Two thin formed plastic covers meet edge to edge along an upright seam. Their side walls are 2.5 mm thick and bow easily. We want small pieces inside the walls that line the two edges up and hold the seam shut, yet let one cover be pulled off by hand.

Four pairs are used per robot, each piece facing one like it turned upside down. That makes 400 a year.

Take the seam as zero one way and the wall's inner face as zero the other way. Each wall leans inward by 1.5 degrees going away from the seam. The covers' edges stop 0.2 mm short of it. Each piece holds one bought disc magnet, 10 mm across and 3 thick, centred 9 mm in from the wall. The only load is the magnets' pull and the wall's own spring. The space is dry, but warm from electronics.

The piece is small and irregular, and it needs a leaning face. Printing in PA12 powder gives that with no tool.

A plate 32 mm high and 20 mm deep is bonded to the wall. Its back leans by the same 1.5 degrees, so the glue film stays even. From its upper part a tongue 15 mm high reaches 10 mm across the seam, behind the other cover's wall. It thins to 1.5 mm at its end, which leads a bowed wall into line as the covers close.

The lower part carries a block with a 10.2 mm pocket, 3 mm deep, for the magnet. The magnet's face lies 0.2 mm behind the seam. Two facing magnets stay 0.4 mm apart, the same gap as between the covers' edges.

No tongue stands in front of the magnet. When the opposite piece is turned upside down, its tongue passes below this block, and one design serves all eight places. Only the magnets differ: they are glued in with north outward in one cover and south outward in the other, as like poles would push the seam apart. The glue is needed, because the pocket is loose and open toward the pull.

CAD program (build123d, mm):

```python
"""Housing lug. Bonded inside a side wall. Its tongue lines up the other half, and its magnet draws the seam shut."""

import math
from build123d import *

X = Vector(1, 0, 0)
Z = Vector(0, 0, 1)
GLUE_GAP = 0.2
MAGNET_H = 3
HOUSING_DRAFT = 1.5
LUG_MAGNET_D = 10
LUG_MAGNET_X = -9


def at(origin, z_dir=Z, x_dir=None):
    """A place whose z points along z_dir; if that is level, its y points up."""
    return Plane(origin, x_dir or (X if abs(z_dir.Z) == 1 else Z.cross(z_dir)), z_dir).location


def slab(xs, ys, zs, mode=Mode.ADD):
    with Locations((sum(xs) / 2, sum(ys) / 2, sum(zs) / 2)):
        Box(*(abs(b - a) for a, b in (xs, ys, zs)), mode=mode)


def holes(d, way, depth, points):
    """Holes along way, reaching depth to both sides of each point."""
    with Locations(*[at(p, way) for p in points]):
        Cylinder(d / 2, 2 * depth, mode=Mode.SUBTRACT)


wall = lambda z: -GLUE_GAP / 2 - abs(z) * math.tan(math.radians(HOUSING_DRAFT))
with BuildPart() as lug:
    with BuildSketch(Plane.XZ.offset(8)):
        Polygon((wall(0), 0), (wall(20), 20), (-3.5, 20), (-3.5, -10), (-2, -10), (wall(6) - GLUE_GAP, -6), align=None)
    extrude(amount=-32)
    slab((2 * LUG_MAGNET_X + 1, -2), (-8, 8), (0, 7))
    slab((2 * LUG_MAGNET_X, 0), (-9, 9), (-10, GLUE_GAP), Mode.SUBTRACT)
    holes(LUG_MAGNET_D + 0.2, Z, GLUE_GAP + MAGNET_H, [(LUG_MAGNET_X, 0)])

result = lug.part
```
